An adjustable stop on a swivel unit needs a ring that shows its setting and passes its locking force to the body. The ring slides on a 31.95 mm land, between the body's end face and the stop's head, which is 12.3 mm from that face at mid-setting and moves 0.58 mm either way. Three M3 set screws in the head, on a 17.8 mm radius, press on the ring with 1 kN each through 2 mm flat points, and must also turn it with the stop. The stop's thread has 1 mm pitch, 1 mm equals 5.21° of swing, and fitters want steps of 0.1° or finer. The next ring is 42 mm away, centre to centre; make 1,200 a year, two per unit.

The screw points settle the material. A force of 1 kN on a 2 mm flat is about 320 MPa, above the yield of 6061-T6 but within that of 7075-T6. The ring spreads the total of 3 kN over the body's face at about 7 MPa, so the body isn't dented.

It is turned to 41 mm outside, 32.1 mm inside and 11.5 mm wide, which leaves 0.2 mm of axial play with the stop fully in. Three keyways, 3.3 mm wide and 2.5 mm deep, take the screw tips. They make the ring turn with the stop and give the screws the same seats each time.

Eighty marks round the rim divide one turn into 0.0125 mm steps, or 0.065° of swing. Every tenth mark runs the full width, with a middle-length one halfway between. They are milled 0.15 mm deep, so they can't rub off like print. The ring is anodised black.

The model, in FreeCAD:

```python
"""Scale ring. One tick is 0.065 degrees of end position. It slides on the stop sleeve, and the tips of the lock screws in its keyways turn it along."""

import FreeCAD as App
import Part
from FreeCAD import Vector

ORIGIN = Vector(0, 0, 0)
Z_AXIS = Vector(0, 0, 1)


def turn(profile):
    """Revolves a closed run of (diameter, z) about z."""
    points = [Vector(d / 2, 0, z) for d, z in profile]
    return Part.Face(Part.makePolygon(points + points[:1])).revolve(ORIGIN, Z_AXIS, 360)


BODY_END = 63
OUTER_SEAT = 32
DIAL_D = 41
HEAD_Z = 74.5
LOCKS = 3
LOCK_RADIUS = 17.8
LOCK_KEYWAY = 3.3
LOCK_SEAT = 2.5
TICKS, TICK_DEPTH, LONG_EVERY = 80, 0.15, 10
SHORT_TICK, MIDDLE_TICK, SHORT_TICK_D, MIDDLE_TICK_D, LONG_TICK_D = 5.8, 8, 1, 1.5, 2
DIAL_WIDTH = HEAD_Z - BODY_END
DIAL_BORE = OUTER_SEAT + 0.1
DIAL_OUTSIDE = [(DIAL_D - 0.6, 0), (DIAL_D, 0.3), (DIAL_D, DIAL_WIDTH - 0.3), (DIAL_D - 0.6, DIAL_WIDTH)]
DIAL_INSIDE = [(DIAL_BORE + 1, DIAL_WIDTH), (DIAL_BORE, DIAL_WIDTH - 0.5), (DIAL_BORE, 0)]
SHORT_TICK_RADIUS, MIDDLE_TICK_RADIUS, LONG_TICK_RADIUS = ((DIAL_D + d) / 2 - TICK_DEPTH for d in (SHORT_TICK_D, MIDDLE_TICK_D - 0.02, LONG_TICK_D - 0.02))

ring = turn(DIAL_OUTSIDE + DIAL_INSIDE)

short_tick = Part.makeCylinder(SHORT_TICK_D / 2, SHORT_TICK, Vector(SHORT_TICK_RADIUS, 0, 0))
middle_tick = Part.makeCylinder(MIDDLE_TICK_D / 2, MIDDLE_TICK, Vector(MIDDLE_TICK_RADIUS, 0, 0))
long_tick = Part.makeCylinder(LONG_TICK_D / 2, DIAL_WIDTH, Vector(LONG_TICK_RADIUS, 0, 0))
cuts = []
for i in range(TICKS):
    if i % LONG_EVERY == 0:
        tick = long_tick
    elif i % LONG_EVERY == LONG_EVERY // 2:
        tick = middle_tick
    else:
        tick = short_tick
    cuts.append(tick.rotated(ORIGIN, Z_AXIS, i * 360 / TICKS))

# The keyways are open to the bore and round at the outer end
seat_z = DIAL_WIDTH - LOCK_SEAT
half = LOCK_KEYWAY / 2
a = Vector(LOCK_RADIUS - LOCK_KEYWAY, -half, seat_z)
b = Vector(LOCK_RADIUS, -half, seat_z)
tip = Vector(LOCK_RADIUS + half, 0, seat_z)
c = Vector(LOCK_RADIUS, half, seat_z)
d = Vector(LOCK_RADIUS - LOCK_KEYWAY, half, seat_z)
outline = Part.Wire([
    Part.LineSegment(a, b).toShape(),
    Part.Arc(b, tip, c).toShape(),
    Part.LineSegment(c, d).toShape(),
    Part.LineSegment(d, a).toShape(),
])
keyway = Part.Face(outline).extrude(Vector(0, 0, LOCK_SEAT))
cuts += [keyway.rotated(ORIGIN, Z_AXIS, i * 360 / LOCKS) for i in range(LOCKS)]

result = ring.cut(cuts).removeSplitter()
Part.show(result)
```
